Behind the batteries of a drone, one part joins the pod to the main plate and holds two battery sockets. Heights are from the pod's axis, lengths from the centre of the plate's bolt holes.

- Plate: its underside is 127.3 mm up at the datum and rises 15 degrees aft. Four M3 holes, 28 mm apart across and 17 mm along, countersunk on top.
- Pod tube: 120 mm across, plus a 0.5 mm liner, tied by a 20 mm strap.
- The pod's rear collar, 126 mm across, begins 18.1 mm aft. A key on it, 8 mm wide and 3 mm long, must stop the pod turning.
- Sockets: bodies 10 × 21 × 16 mm, flanges 13 × 38 × 3 mm, screws 31 mm apart, lying across at 96.5 and 83 mm. Plugs enter from behind. The sockets arrive from the front, already on four 5.5 mm leads, which need support.
- Landing: 205 N upward, and 50 N forward from the collar.
- 3,000 a year, used outdoors.

The gap from pod to plate is about 67 mm, too tall for a solid block. I use a shell with 2.5 mm walls, 28 mm wide at the pod and 46 mm at the head, open in front so that the sockets go in on their leads. PA6-GF30 keeps it stiff under landing and plugs.

The rear wall is 3 mm thick and carries both sockets. Its lower edge has a keyway, 8.6 mm wide, for the collar, which stops against this wall with 0.5 mm play.

At the strap's windows about 76 mm² is left, so 205 N gives 3 MPa on average. The 50 N bends the two side walls: 50 × 65 / 650 = 5 MPa.

The shelf between strap room and socket room runs on forward as a tray, 32 mm long, to which the leads are tied.

The head lies along the sloping plate, with room for nuts below it. Its bolt holes stand 75 degrees off the mould's pull, so they are drilled in a jig. One core forms the rooms from the front, and two slides the strap's windows.

The model, in CadQuery:

```python
"""Rear saddle. A shell, open in front, under a head that is bolted to the main plate. The pod's collar stops against its rear face and is keyed in it. The battery sockets go in from the front, on their leads. x runs across, y up from the pod's axis and z aft from the pod's front; the centre of the plate's bolt holes is at z = 221.9."""

import math
import cadquery as cq

SIDES = (1, -1)
CLEAR_M3 = 3.4
SLIM_DRAFT = 0.5
CORNER_R = 1.2
ROOT_R = 0.8
PLAY = 0.3
NOSE_DOWN, FRAME_HEIGHT = 15, 191.5
AIR = cq.Location((0, 0, FRAME_HEIGHT), (1, 0, 0), NOSE_DOWN)
POD_FRONT, POD_DROP = -120, 100
POD = cq.Location(cq.Plane(origin=(0, POD_FRONT, FRAME_HEIGHT - POD_DROP), xDir=(-1, 0, 0), normal=(0, 1, 0)))
TUBE_D = 120
TUBE_FROM = 12
TUBE_L = 240
TUBE_TO = TUBE_FROM + TUBE_L
RIM_L = 20
COLLAR_KEY = (8, 3)
TAIL_SOCKET = 12
SADDLE_W, SADDLE_L, SADDLE_HEAD_W, SADDLE_WALL, LINER_T = 28, 28, 46, 2.5, 0.5
SADDLE_PLAY = 0.5  # to the collar
SADDLES_Z = (RIM_L + 2.5, TUBE_TO - TAIL_SOCKET - SADDLE_L - SADDLE_PLAY)
REAR_SADDLE_Y = (92, 119)
HEAD_T = 3.5
HEAD_FLOOR_Y = 108
REAR_SADDLE_SCREWS = [(x, y) for x in (-14, 14) for y in (97, 114)]
POD_STRAP_W, TUNNEL_Y, TUNNEL_H = 20, 63, 2.5
XT_BODY = (10, 21, 16)
XT_SCREWS = 31
XT_FLANGE = (13, 38)
XT_FLANGE_T = 3
XT_Y, XT_WALL = (96.5, 83), 3  # for the left and the right pack
XT_Z = SADDLES_Z[1] + SADDLE_L - XT_WALL - XT_FLANGE_T
TRAY_W, TRAY_T, TRAY_L, TRAY_TIE = 16.5, 2.5, 32, 26  # the supply leads are tied down on it
TRAY_Y = XT_Y[1] - XT_FLANGE[0] / 2 - 1


def both_halves(points):
    """A closed outline from its half at positive x, listed from the pod up."""
    return points + [(-x, y) for x, y in reversed(points)] + points[:1]


def slope(degrees):
    return math.tan(math.radians(degrees))


def rounded_rect(width, height, radius):
    return cq.Sketch().rect(width, height).vertices().fillet(radius)


AIR_IN_POD = POD.inverse * AIR


def air_point(x, y, z):
    """A point of the air frame in pod coordinates."""
    return (AIR_IN_POD * cq.Location((x, y, z))).toTuple()[0]


def strap_ways(start, length):
    """From the middle of a saddle out to both sides, for its strap; in pod coordinates."""
    return (
        cq.Workplane("YZ", origin=(start, TUNNEL_Y + TUNNEL_H / 2, 0))
        .placeSketch(rounded_rect(TUNNEL_H, POD_STRAP_W + 1, 0.5))
        .extrude(length, taper=-SLIM_DRAFT)
        .mirror("YZ", union=True)
    )


XT_SEATS = [(0, y) for y in XT_Y]
XT_SCREW_SEATS = [(s * XT_SCREWS / 2, y) for y in XT_Y for s in SIDES]


def rear_saddle_side():
    """The rear saddle from the side, as (y, z): square to the pod up to its head, and square to the main plate from there."""
    front, rear = SADDLES_Z[1], SADDLES_Z[1] + SADDLE_L
    tops = [air_point(0, y, 0)[1:] for y in REAR_SADDLE_Y]
    knees = [top_y - (z - top_z) / slope(NOSE_DOWN) for (top_y, top_z), z in zip(tops, (front, rear))]
    return [(0, front), (knees[0], front), *tops, (knees[1], rear), (0, rear)]


front, rear, ahead = SADDLES_Z[1], SADDLES_Z[1] + SADDLE_L, 4
foot, head, seat, wall = SADDLE_W / 2, SADDLE_HEAD_W / 2, TUBE_D / 2 + LINER_T, SADDLE_WALL
knee, under = TUNNEL_Y + TUNNEL_H + 1, TRAY_Y - TRAY_T - 0.4
_, head_y, head_z = air_point(0, 0, -HEAD_T)

outline = (
    cq.Sketch()
    .polygon(both_halves([(foot, 50), (foot, knee), (head, knee + head - foot), (head, 150)]))
    .vertices("not(<Y or >Y)")
    .fillet(wall)
)
saddle = (
    cq.Workplane("XY", origin=(0, 0, front - ahead))
    .placeSketch(outline)
    .extrude(SADDLE_L + ahead, taper=SLIM_DRAFT)
    .intersect(cq.Workplane("YZ").polyline(rear_saddle_side()).close().extrude(SADDLE_HEAD_W, both=True))
    .cut(cq.Solid.makeCone(seat - 0.1, seat - 0.1 + SADDLE_L * slope(SLIM_DRAFT), SADDLE_L, cq.Vector(0, 0, front)))
)

# one for the strap, one for the sockets
rooms = (
    cq.Sketch()
    .polygon(both_halves([(foot - wall, TUNNEL_Y - 0.3), (foot - wall, knee + 1), (foot - wall + under - knee - 1, under)]))
    .polygon(both_halves([(head - wall, TRAY_Y + 0.3), (head - wall, HEAD_FLOOR_Y - wall)]))
    .vertices()
    .fillet(CORNER_R)
)
saddle = saddle.cut(
    cq.Workplane("XY", origin=(0, 0, front))
    .placeSketch(rooms)
    .extrude(SADDLE_L - XT_WALL, taper=SLIM_DRAFT)
    .faces(">Z")
    .edges()
    .fillet(ROOT_R)
)

# the shelf between them runs on as a tray for the leads
saddle = saddle.union(
    cq.Workplane("XY", origin=(0, TRAY_Y - TRAY_T / 2, front))
    .placeSketch(rounded_rect(*[v + 2 * TRAY_TIE * slope(SLIM_DRAFT) for v in (TRAY_W, TRAY_T)], 0.8))
    .extrude(-TRAY_L, taper=SLIM_DRAFT)
)
saddle = saddle.cut(strap_ways(foot - wall - 1, wall + 2).translate((0, 0, front + SADDLE_L / 2)))

nut_room = []
for z in (front - ahead, rear):  # the nuts' room under the head
    flare, roof = (z - front) * slope(SLIM_DRAFT), head_y + (z - head_z) * slope(NOSE_DOWN)
    height = roof - HEAD_FLOOR_Y + flare
    section = rounded_rect(2 * (head - wall - 0.5 + flare), height, CORNER_R)
    nut_room.append(section.moved(cq.Location((0, roof - height / 2, z))))
saddle = saddle.cut(cq.Workplane("XY").placeSketch(*nut_room).loft(ruled=True))

saddle = (
    saddle.cut(
        cq.Workplane("XY", origin=(0, 0, XT_Z))
        .pushPoints(XT_SEATS)
        .rect(XT_BODY[1] + 2 * PLAY, XT_BODY[0] + 2 * PLAY)
        .extrude(SADDLE_L)
    )
    .cut(
        cq.Workplane("XY", origin=(0, 0, rear - XT_WALL))
        .pushPoints(XT_SCREW_SEATS)
        .circle(CLEAR_M3 / 2)
        .extrude(XT_WALL)
    )
    .cut(
        cq.Workplane("XY", origin=(0, knee - 5, rear - XT_WALL))
        .box(COLLAR_KEY[0] + 2 * PLAY, 10, XT_WALL, centered=(True, True, False))
    )
    .cut(
        cq.Workplane(cq.Plane(AIR_IN_POD))
        .pushPoints(REAR_SADDLE_SCREWS)
        .circle(CLEAR_M3 / 2)
        .extrude(-(HEAD_T + 1))
    )
)

result = saddle
```
